A robot's head is a hollow plastic ball, 230 mm in diameter with a 3.5 mm wall. On each side it needs an ear that also houses a loudspeaker.

- The head has one 20 mm hole at each ear's centre. Nothing else locates the ear.
- Loudspeaker: 40 mm in diameter and 5.5 mm deep, facing outward. Its basket is 3.5 mm deep; behind it the magnet, 17 mm across, takes up the other 2 mm.
- Grille: a disc 62 mm in diameter and 4 mm thick, over the loudspeaker. Both can be replaced.
- Up to two 3 mm leads come from inside the head.
- The ear carries no load but an occasional knock. It is seen from close by, and wiped clean.
- 240 a year, left and right together.

The ear has to sit on a ball, so its back is a hollow of 115.1 mm radius that leaves 0.1 mm for adhesive. A spigot of 19.6 mm goes through the head's hole and centres it. Being round outside, one shape serves both sides.

The cap is 76 mm across, which leaves a rim of about 7 mm round the grille. Its face lies 124 mm from the head's centre. That is just deep enough for a stepped recess: 1 mm for the grille, then 5.5 mm for the loudspeaker, with about 2.4 mm of floor left over the ball's crown. A 12 mm hole through floor and spigot passes the leads. The loudspeaker's magnet stands on the floor and covers the hole, by 2.5 mm all round, so with a plain floor nothing would reach the terminals on the basket. A groove in the floor, 6 mm wide and 1.5 mm deep, therefore takes the leads' cores from the hole to 13 mm from the centre. That is 4.5 mm past the magnet's edge, where they come up into the 2 mm behind the basket. At least 1.3 mm of floor stays under the groove.

The outer edge is rounded to 5 mm for wiping. Resin printing gives a smooth surface for paint and needs no mould for 240 small pieces.

CAD program (build123d, mm):

```python
"""Ear. About the head's centre: a cap with a spigot, a seat for the loudspeaker and a recess for its grille."""

from build123d import *

LOW = (Align.CENTER, Align.CENTER, Align.MIN)
HIGH = (Align.CENTER, Align.CENTER, Align.MAX)
WALL = 3.5
HEAD_R = 115
EAR_D = 76
EAR_X = 124
EAR_HOLE = 20
GRILLE_D = 62
GRILLE_SINK = 1
SPEAKER_D, SPEAKER_H = 40, 5.5
GROOVE_REACH, GROOVE_W, GROOVE_DEPTH = 13, 6, 1.5  # it leads the cores out under the loudspeaker's magnet

seat = EAR_X - GRILLE_SINK
with BuildPart() as ear:
    with Locations((0, 0, EAR_X)):
        Cylinder(EAR_D / 2, 25, align=HIGH)
    fillet(ear.edges().group_by(Axis.Z)[-1], 5)
    Sphere(HEAD_R + 0.1, rotation=(90, 0, 0), mode=Mode.SUBTRACT)
    with Locations((0, 0, HEAD_R + 1)):
        Cylinder(EAR_HOLE / 2 - 0.2, WALL + 2, align=HIGH)
    with Locations((0, 0, seat)):
        Cylinder(GRILLE_D / 2 + 0.2, GRILLE_SINK, align=LOW, mode=Mode.SUBTRACT)
        Cylinder(SPEAKER_D / 2 + 0.15, SPEAKER_H, align=HIGH, mode=Mode.SUBTRACT)
        Cylinder(EAR_HOLE / 2 - 4, 20, align=HIGH, mode=Mode.SUBTRACT)
        Box(GROOVE_REACH, GROOVE_W, SPEAKER_H + GROOVE_DEPTH, align=(Align.MIN, Align.CENTER, Align.MAX), mode=Mode.SUBTRACT)

result = ear.part
```
